- Protects the underside of a robot's tail when it is set down on a trolley or an edge, and frames the window of a sensor that looks down for stairs.
- Datum: centre of the sensor's window on the flat ABS floor, z down.
- Window: 12 diameter through the floor; the sensor's face lies 6 above the floor's underside and must see at least 25° to each side.
- Nearest screw head: 26 away, 2.2 high. The castor's wheels begin 78 to one side, or about 40 when swivelled.
- Load: up to 60 N when the tail is set down.
- Wet mopping and disinfectant.
- 400 a year, two on each robot.

The pad must touch before the screw heads do, so it is 4 thick against their 2.2. EPDM stands water and cleaning agents, and a plain ring can be cut from sheet without a mould.

The hole is 12, the same as the window. From the middle of the sensor's face to the pad's lower edge is 10, so the view is open to atan(6/10) = 31° on each side. A thicker pad would narrow it.

The outside is 25. That leaves a ring 6.5 wide with an area of 378 mm², so 60 N presses with only 0.16 MPa, and the same area holds the bond to the floor.

The model, in build123d:

```python
"""Tail pad."""

from build123d import *

PAD_D = 25
PAD_T = 4
DROP_HOLE = 12
CUT = Mode.SUBTRACT


def rounds(d, zs, points=((0, 0),), on=Plane.XY, mode=Mode.ADD):
    """Cylinders at points of a plane, between two heights above it."""
    with Locations(*(on.location * Pos(x, y, sum(zs) / 2) for x, y in points)):
        Cylinder(d / 2, abs(zs[1] - zs[0]), mode=mode)


def holes(d, zs, points=((0, 0),), on=Plane.XY):
    rounds(d, zs, points, on, CUT)


with BuildPart() as pad:
    rounds(PAD_D, (0, PAD_T))
    holes(DROP_HOLE, (0, PAD_T))

result = pad.part
```
